In the robot's tail, a motor driver and a servo control board need a shelf behind the front bulkhead. Datums are the bulkhead's rear face and the hull axis.

The bulkhead offers two M5 holes, 41.5 mm to each side and 71.9 below. Leave free what lies between them: a flush vent, 12 across at 59 below, and a leak sensor 16 wide whose thin lead rises 17 behind the face.

The board is 96 by 64, with M3 holes at 87 by 55, centred 52 behind. The driver is 80 by 40 by 22 and 140 g, with M3 feet 64 apart, centred 112 behind; it needs help losing heat.

The room's radius is 80 from 133 behind the face, and the motor's screws begin at 141. Dry, some shaking in transport. 20 a year.

A folded sheet does this with the least work: 5052-H32, 3 mm thick, laser-cut and bent with a 4 mm inside radius. Aluminium also leads the driver's heat to the bulkhead.

The floor lies 53 below the axis and ends at 136, short of the motor's screws. The tray is 116 wide with rims 20 high. Its lower outside corners then lie 77.7 from the axis, 2.3 inside the 80 mm room. The bend needs that margin: tabs overbent by 1°, within a press brake's usual tolerance, lower the far end by 2.3 mm and put the corners at 79.3, still clear. On a tray 120 wide they would reach 80.7, into the wall.

Two tabs, each 35 wide, turn down to the M5 holes. The 26 mm gap between them frees the vent and the leak sensor, and a 7 mm hole takes the sensor's lead through a grommet.

With a board of up to 150 g and the tray's own 165 g, the bend carries about 0.34 N m over 108 mm³, 3 MPa, so even ten times that in transport is harmless. The board's four holes take clinched standoffs; the driver sits flat on the floor.

CAD program (build123d, mm):

```python
"""Tail tray."""

import math
from collections import namedtuple
from build123d import *

Drilling = namedtuple("Drilling", "place d depth thread pitch sink flat reamed", defaults=(0, 0, 0, False, False))
PITCH = {3: 0.5, 4: 0.7, 5: 0.8, 6: 1}
CLEAR = {3: 3.4, 4: 4.5, 5: 5.5, 6: 6.6}


def aft(y, x=0, z=0):
    """A place whose z points astern."""
    return Pos(x, y, z) * Rot(-90, 0, 0)


def circle(r, angles):
    return [(r * math.sin(math.radians(a)), r * math.cos(math.radians(a))) for a in angles]


def corners(a, b):
    return [(i * a / 2, j * b / 2) for j in (-1, 1) for i in (-1, 1)]


def tapped(places, d, length, pitch=None, **more):
    pitch = pitch or PITCH[d]
    return [Drilling(p, d, length + 1.6 * pitch, length, pitch, **more) for p in places]


HULL_R = 100
BAND_R = 90  # radius of the bore in which a long tray's foot slides; this tray has no foot
RACK_POINTS = circle(83, (150, 210, 30, 330))
TRAY_T, TRAY_BEND, TRAY_W, TRAY_Z, TRAY_RIM, TAB_W, TAB_END, TAB_CORNER, TAB_NOTCH = 3.04, 4, 116, -53, 20, 96, -79, 7, 26  # the width keeps the far corners off the wall when the tabs are overbent by 1 degree
TRAY_UNDER = TRAY_Z - TRAY_T
TRAY_EDGE, TAB_TOP, RIM_GAP, FOOT_TAB_W = TRAY_BEND + TRAY_T, TRAY_UNDER - TRAY_BEND, 5, 70
CONTROL_TRAY_L, TAIL_TRAY_L, TRAY_FOOT_R = 580, 136, BAND_R - 0.6
TAIL_BOARD_Y = 52
TAIL_BOARD = (96, 64)
BOARD_INSET = 4.5
DRIVER_Y = 112
DRIVER_X = 32
LEAK_WAY = 17
LEAK_HOLE = 7
YOKE_POINTS = [(s * 22, -70) for s in (-1, 1)]
TRAY_FOOT_HOLES = tapped([aft(CONTROL_TRAY_L, *p) for p in YOKE_POINTS], 4, TRAY_T + 2)


def board_points(size, y=0):
    return [(a, y + b) for a, b in corners(size[0] - 2 * BOARD_INSET, size[1] - 2 * BOARD_INSET)]


TAIL_UNIT_POINTS = [(s * DRIVER_X, DRIVER_Y) for s in (-1, 1)]
TAIL_TRAY = (TAIL_TRAY_L, False, TAIL_UNIT_POINTS, board_points(TAIL_BOARD, TAIL_BOARD_Y), ())
ON = (Align.CENTER, Align.CENTER, Align.MIN)
CUT = Mode.SUBTRACT


def across(y):
    """A sketch plane across the hull, in x and z. It extrudes ahead."""
    return Plane.XZ.offset(-y)


def drill(holes):
    """Cuts holes into the piece that is being built; threads are plain, at their major diameter."""
    cutters = []
    for h in holes:
        r, core, lip = h.d / 2, (h.d - h.pitch) / 2, max(h.sink, h.d) / 2
        points = [(0, 0.4), (lip, 0.4)] + [(lip, 0), (r, r - lip)] * bool(h.sink) + [(r, -h.thread), (core, -h.thread)] * bool(h.thread)
        points += [(core, -h.depth), (0, -h.depth - (0 if h.flat else 0.6 * core))]
        cutters.append(h.place * Solid.revolve(Face(Wire.make_polygon([(x, 0, z) for x, z in points])), 360, Axis.Z))
    add(cutters, mode=CUT)


def bent_corner(plane, u, v, toward, rise):
    """The section of a square bend in the tray's sheet, round the centre (u, v)."""
    with BuildSketch(plane) as bend:
        with Locations((u, v)):
            Circle(TRAY_BEND + TRAY_T)
            Circle(TRAY_BEND, mode=CUT)
        with Locations((u + 5 * toward, v + 5 * rise)):
            Rectangle(10, 10, mode=Mode.INTERSECT)
    return bend.sketch


def tray_floor(length, foot, units, standoffs, keel):
    with BuildSketch() as floor:
        with Locations((0, TRAY_EDGE + RIM_GAP)):
            Rectangle(TRAY_W - 2 * TRAY_EDGE, length - (TRAY_EDGE + RIM_GAP) * (1 + foot), align=(Align.CENTER, Align.MIN))
            Rectangle(TAB_W, RIM_GAP, align=(Align.CENTER, Align.MAX))
        if foot:
            with Locations((0, length - TRAY_EDGE)):
                Rectangle(FOOT_TAB_W, RIM_GAP, align=(Align.CENTER, Align.MAX))
        with Locations((0, TRAY_EDGE)):
            Rectangle(TAB_NOTCH, TRAY_T, mode=CUT)
        with Locations(units):
            Circle(CLEAR[3] / 2, mode=CUT)
        with Locations(standoffs):
            Circle(2.1, mode=CUT)  # M3 self-clinching standoffs
        with Locations((0, LEAK_WAY)):
            Circle(LEAK_HOLE / 2, mode=CUT)
        if keel:
            with Locations(keel):
                Circle(CLEAR[4] / 2, mode=CUT)
    return floor.sketch


def tray_tab():
    """The two tabs that are screwed to the bulkhead, in x and z. Breather and leak probe lie between them."""
    with BuildSketch() as tab:
        with Locations((0, TAB_TOP)):
            Rectangle(TAB_W, TAB_TOP - TAB_END, align=(Align.CENTER, Align.MAX))
        fillet(tab.vertices().group_by(Axis.Y)[0], TAB_CORNER)
        Rectangle(TAB_NOTCH, 2 * HULL_R, mode=CUT)
        with Locations(RACK_POINTS[:2]):
            Circle(CLEAR[5] / 2, mode=CUT)
    return tab.sketch


def tray_foot():
    """The tab on which a long tray's far end slides in the tube, in x and z."""
    with BuildSketch() as tab:
        Circle(TRAY_FOOT_R)
        with Locations((0, TAB_TOP)):
            Rectangle(FOOT_TAB_W, HULL_R, align=(Align.CENTER, Align.MAX), mode=Mode.INTERSECT)
    return tab.sketch


def tray(length, foot, units, standoffs, keel):
    start, run = TRAY_EDGE + RIM_GAP, length - (TRAY_EDGE + RIM_GAP) * (1 + foot)
    with BuildPart() as sheet:
        extrude(Plane.XY.offset(TRAY_UNDER) * tray_floor(length, foot, units, standoffs, keel), TRAY_T)
        extrude(bent_corner(Plane.YZ, TRAY_EDGE, TAB_TOP, -1, 1), TAB_W / 2, both=True)
        Box(TAB_NOTCH, 2 * TRAY_EDGE + TRAY_T, 2 * HULL_R, mode=CUT)
        extrude(across(TRAY_T) * tray_tab(), TRAY_T)
        if foot:
            extrude(bent_corner(Plane.YZ, length - TRAY_EDGE, TAB_TOP, 1, 1), FOOT_TAB_W / 2, both=True)
            extrude(across(length) * tray_foot(), TRAY_T)
            drill(TRAY_FOOT_HOLES)
        for side in (-1, 1):
            extrude(bent_corner(across(start + run), side * (TRAY_W / 2 - TRAY_EDGE), TRAY_Z + TRAY_BEND, side, -1), run)
            with Locations((side * (TRAY_W - TRAY_T) / 2, start + run / 2, TRAY_Z + TRAY_BEND)):
                Box(TRAY_T, run, TRAY_RIM - TRAY_EDGE, align=ON)
    return sheet.part


result = tray(*TAIL_TRAY)
```
